Between a drone's landing rail and the ties that steady its canister rack sits a small connecting piece. The rail is a 25 mm tube; two clamps grip it 50 mm each side of the middle, and their flat backs stand 17 mm from its axis and 42 mm high. M3 screws come through them at 16.5 mm above and below the axis and have to end in this piece, reaching 23 mm from the rail's axis. Two 8 mm ties butt against the other face at rail height, also 50 mm each side of the middle, each held by an M4 screw whose head mustn't stand proud under the clamp. On one of the four pieces per aircraft a radar bracket lies on top, 21 mm above the rail's axis, with M3 screws 30 mm each side of the middle and 20 mm from the rail's axis. The loads are the rack's sway and a 110 g radar. It lives outdoors near the ground; 400 a year.

The clamps' screws end 23 mm from the rail's axis and the clamps' backs stand at 17 mm, so the piece is a 6 mm plate with threads right through. I laser-cut it from 6061 and then drill and tap it.

It is 114 mm long. The ends are 42 mm high to back the clamps fully, and the middle narrows to 28 mm. Four M3 threads take the clamps. The two tie holes are countersunk on the rail side, so the M4 heads lie flush beneath the clamps.

The radar bracket's screws go into the top edge, M3 by 8 mm deep, where 6 mm of plate leaves 1.5 mm each side of the thread. That is enough for a 110 g radar. All four plates have these threads, so there is one part to stock. Three 16 mm holes lighten the middle.

CAD program (build123d, mm):

```python
"""Rail plate. Flat in x and y; x runs along the rail, y points up from the rail's height.

z = 0 is the face that the ties butt against, 23 mm from the rail's axis; z points to the rail.
"""

import math
from functools import cache
from build123d import *

ROD_Y = 50
TIE_SINK = 9
RAIL_CLAMP_H = 42
RAIL_SCREW_Z = 16.5
RAIL_PLATE_T = 6
RADAR_SCREW_Y = 30
PITCH = {2.5: 0.45, 3: 0.5, 4: 0.7, 5: 0.8, 6: 1.0, 8: 1.25}
CLEAR = {3: 3.4, 4: 4.5, 5: 5.5, 6: 6.6, 8: 8.5}
SIDES = (1, -1)


def tan(degrees):
    return math.tan(math.radians(degrees))


def facing(point, way, across=None):
    """A place whose z axis points that way."""
    return Location(Plane(origin=point, z_dir=way, x_dir=across))


def outline(plane, *corners):
    """A face through corners (u, v) or (u, v, radius)."""
    face = Face(Wire.make_polygon([c[:2] for c in corners]))
    for u, v, radius in (c for c in corners if len(c) == 3):
        face = face.fillet_2d(radius, [face.vertices().sort_by_distance((u, v, 0))[0]])
    return plane * (face if face.normal_at().Z > 0 else -face)


def mirrored(half):
    """Corners on the side u > 0, followed by their images."""
    return [*half, *((-u, *rest) for u, *rest in half[::-1])]


def all_round(quarter):
    return mirrored([*quarter, *((u, -v, *rest) for u, v, *rest in quarter[::-1])])[::-1]


def four(x, y):
    return [(a * x, b * y) for a in SIDES for b in SIDES]


def turned(*corners):
    """A solid of revolution about z through corners (r, z)."""
    return Solid.revolve(outline(Plane.XZ, *corners), 360, Axis.Z)


@cache
def tapped(d, depth):
    """A blind tapped hole below z = 0, with the tap drill's run-on and point."""
    core, low = (d - PITCH[d]) / 2, -depth - 2 * PITCH[d]
    return turned((0, 0), (d / 2, 0), (d / 2, -depth), (core, -depth), (core, low), (0, low - core * tan(20)))


h = RAIL_CLAMP_H / 2
with BuildPart() as plate:
    with BuildSketch():
        add(outline(Plane.XY, *all_round([(RADAR_SCREW_Y - 7, h - 7, 4), (RADAR_SCREW_Y - 4, h, 1), (ROD_Y + 7, h, 2)])))
        with Locations((-25, -2), (0, 0), (25, -2)):
            Circle(8, mode=Mode.SUBTRACT)
        with Locations(*four(ROD_Y, RAIL_SCREW_Z)):
            Circle(1.5, mode=Mode.SUBTRACT)
    extrude(amount=RAIL_PLATE_T)
    with Locations(*[(s * ROD_Y, 0, RAIL_PLATE_T) for s in SIDES]):
        CounterSinkHole(CLEAR[4] / 2, TIE_SINK / 2, counter_sink_angle=90)
    with Locations(*[facing((s * RADAR_SCREW_Y, h, RAIL_PLATE_T / 2), (0, 1, 0)) for s in SIDES]):
        add(tapped(3, 8), mode=Mode.SUBTRACT)

result = plate.part
```
